Six hundred of these a year will carry the fingers of a hot-billet gripper, two per gripper, sliding 8.2 mm inward. Dimensions run forward from the part's back and outward from the gripper's centre, jaws open. The guide is a channel 22 mm high, with grooves above and below at 5.5, 14 and 22.5 mm; they are 4.5 mm wide, 2.9 mm deep, with 15° flanks, the first open to the rear. A wedge drives the part by a T-shaped hook, 4.5 mm thick and 15 mm high on a 7 mm web. The hook's outer face passes 25.5 mm out at 10 mm forward and slopes inward at 25°. The finger and a 0.5 mm shim sit at 33.5 mm on 8 mm sleeves, 35.5 and 54.5 mm out, with M5 screws. A fixed plate, 21 mm to its edge, has its back at 27 mm. The finger is pushed outward with 1,400 N at 88.5 mm. Grease enters from below, jaws shut, 36.8 mm out, 18.25 mm forward. The part runs up to 300 K hotter than its guide.

Heat, scale and sliding together point to hardened stainless 420. I mill the block, harden what slides and grind the ribs.

The ribs are 2.8 mm high with 0.1 mm of play a side. A 22 mm body 300 K hotter than the guide grows about 0.04 mm a side, so it stays free. Shallow reliefs at the rib roots let the grinding wheel run out, and the outer rib ends slope at 30° to shed scale.

The slanted T-slot leaves 0.1 mm on each side of the hook. Its mouth is 8.4 mm wide, and the lips that take the closing pull are 4.4 mm thick.

Inboard of 30 mm the front steps back to 26.8 mm and passes behind the fixed plate with 0.2 mm clear. The finger's face has two M5 threads inside 8 mm sleeve seats, 3.1 mm deep.

A pocket 24 mm long crosses the ribs on each face where the grease arrives. A 3 mm hole joins the two pockets, and a second, angled one feeds the ramp.

CAD program (CadQuery, mm):

```python
"""Base jaw."""

from math import cos, radians, sin, tan
import cadquery as cq

M5 = (5, 0.8)
TAP_DRILL = {M5: 4.2}
SMALL_LEAD = 0.3
RAMP_ANGLE = 25  # wedge ramps to the gripper's centre line
RAMP = tan(radians(RAMP_ANGLE))
PASTE_X, PASTE_W, PASTE_Z, PASTE_L, PASTE_DEPTH, PASTE_HOLE_D = 45, 4, 15, 24, 0.5, 3
JAW_T, GUIDE_Z = 22, 11
GUIDE_PLAY = 0.1  # a side: a jaw 300 K above its guide takes up a third of it
RIB_Z = 5.5
RIB_PITCH = 8.5
RIB_W = 4.5
RIB_H = 2.7
RIB_ANGLE = 15
RIB_END_ANGLE = 30  # the ribs' outer ends slope down, to shed scale
RELIEF_D, RELIEF_DEPTH, RELIEF_OFFSET = 1.5, 0.2, 0.5  # run-out for the grinding wheel at each rib's root
WEDGE_L = 16
WEDGE_T = 15
WEDGE_WEB = 8
WEDGE_TIP = 18
WEDGE_Z = 21
HOOK_T = 4.5
HOOK_PLAY = 0.1
HOOK_GAP = 0.2
LIP_T = 4.4
JAW_OUT, JAW_L, JAW_R = 62, 33.5, 3
JAW_IN, JAW_STEP_X, JAW_STEP_Z, JAW_STEP_R = 9.5, 30, 26.8, 0.6
FINGER_SCREWS_X = (35.5, 54.5)
JAW_TAP = 12
SLEEVE_D = 8
SLEEVE_SEAT = 3.1


def mirrored(half):
    """The whole outline, from the corners of its half on the side of +u."""
    return [*half, *[(-u, v) for u, v in reversed(half)]]


def drill_depth(thread, depth):
    return depth + 3 * thread[1]


RIB_FLANK = tan(radians(RIB_ANGLE))
RIBS_Z = [RIB_Z + k * RIB_PITCH for k in range(3)]


def guide_section(play, height, back, front):
    """The section of a jaw or of its channel, as (y, z) from the jaw's back."""
    root, tip, half = JAW_T / 2 - play, JAW_T / 2 + height, []
    for z in RIBS_Z:
        wide = RIB_W / 2 - play
        narrow = wide - (tip - root) * RIB_FLANK
        half += [(root, z - wide), (tip, z - narrow), (tip, z + narrow), (root, z + wide)]
    return mirrored([(tip, back), *half[2:], (root, front)])


JAW_SECTION = guide_section(GUIDE_PLAY, RIB_H, 0, JAW_L)


def ramp_x(z, inward=0):
    """X at z of a face that lies so far inside the wedge's outer ramp; z is measured from the wedge's back."""
    return WEDGE_TIP + (WEDGE_L - z) * RAMP - inward / cos(radians(RAMP_ANGLE))


def ramp_strip(outer, inner, shift):
    """The corners of a strip along the ramp, on a piece whose back lies so far behind the wedge's."""
    return [(ramp_x(z, inward), z + shift) for z, inward in ((-WEDGE_L, outer), (2 * WEDGE_L, outer), (2 * WEDGE_L, inner), (-WEDGE_L, inner))]


JAW_LAG = WEDGE_Z - GUIDE_Z
JAW_FACE_Y = JAW_T / 2 - GUIDE_PLAY
FLANKS = [(z + way * (RIB_W / 2 - GUIDE_PLAY), way) for z in RIBS_Z for way in (-1, 1)][1:]  # z at the root, and the way that the flank faces
RIB_END_L = RIB_H / tan(radians(RIB_END_ANGLE))
LIP_BACK = HOOK_T + HOOK_PLAY
LIP_FACE = LIP_BACK + LIP_T
JAW_HEEL_X = ramp_x(-JAW_LAG, LIP_FACE)
JAW_PLAN = [(JAW_HEEL_X, 0), (JAW_OUT, 0), (JAW_OUT, JAW_L), (JAW_STEP_X, JAW_L), (JAW_STEP_X, JAW_STEP_Z),
            (JAW_IN, JAW_STEP_Z), (JAW_IN, (JAW_HEEL_X - JAW_IN) / RAMP)]

jaw = (
    cq.Workplane("XZ").polyline(JAW_PLAN).close().extrude(JAW_T, both=True)
    .edges("|Y").edges(">X").edges("<Z").fillet(JAW_R)
    .edges("|Y").edges(">Z").edges("<X").fillet(JAW_STEP_R)
    .intersect(cq.Workplane("YZ").polyline(JAW_SECTION).close().extrude(2 * JAW_OUT))
)

reliefs = [(side * (JAW_FACE_Y - RELIEF_DEPTH + RIB_H), z + way * RELIEF_OFFSET) for z, way in FLANKS for side in (1, -1)]
jaw = jaw.cut(cq.Workplane("YZ").pushPoints(reliefs).slot2D(2 * RIB_H, RELIEF_D).extrude(JAW_OUT))

for side in (1, -1):
    rib_end = [(JAW_OUT, side * JAW_FACE_Y), (JAW_OUT, side * (JAW_FACE_Y + 2 * RIB_H)), (JAW_OUT - 2 * RIB_END_L, side * (JAW_FACE_Y + 2 * RIB_H))]
    jaw = jaw.cut(cq.Workplane("XY").polyline(rib_end).close().extrude(JAW_L))

hook_slot = cq.Workplane("XZ").polyline(ramp_strip(-HOOK_PLAY, LIP_BACK, JAW_LAG)).close().extrude(WEDGE_T / 2 + HOOK_GAP, both=True)
web_slot = cq.Workplane("XZ").polyline(ramp_strip(0, LIP_FACE + 1, JAW_LAG)).close().extrude(WEDGE_WEB / 2 + HOOK_GAP, both=True)
jaw = jaw.cut(hook_slot).cut(web_slot)

finger_screws = [(x, 0) for x in FINGER_SCREWS_X]
jaw = (
    jaw.faces(">Z").workplane(origin=(0, 0, JAW_L))
    .pushPoints(finger_screws).cboreHole(M5[0], SLEEVE_D, SLEEVE_SEAT, JAW_TAP)
    .pushPoints(finger_screws).hole(TAP_DRILL[M5], drill_depth(M5, JAW_TAP))
    .faces(">Z").edges("%CIRCLE").chamfer(SMALL_LEAD)
)

# paste pockets and their drillings
for side in (1, -1):
    pocket = (
        cq.Workplane("XZ").workplane(offset=side * (JAW_FACE_Y - PASTE_DEPTH))
        .center(PASTE_X, PASTE_Z).slot2D(PASTE_L, PASTE_W, 90).extrude(side * JAW_T)
    )
    jaw = jaw.cut(pocket)
jaw = jaw.cut(cq.Workplane("XZ", origin=(PASTE_X, JAW_T, RIBS_Z[1])).circle(PASTE_HOLE_D / 2).extrude(2 * JAW_T))
ramp_normal = cq.Plane(
    origin=(PASTE_X, 0, RIBS_Z[1]),
    xDir=(sin(radians(RAMP_ANGLE)), 0, -cos(radians(RAMP_ANGLE))),
    normal=(cos(radians(RAMP_ANGLE)), 0, sin(radians(RAMP_ANGLE))),
)
jaw = jaw.cut(cq.Workplane(ramp_normal).circle(PASTE_HOLE_D / 2).extrude(-JAW_OUT))

result = jaw
```
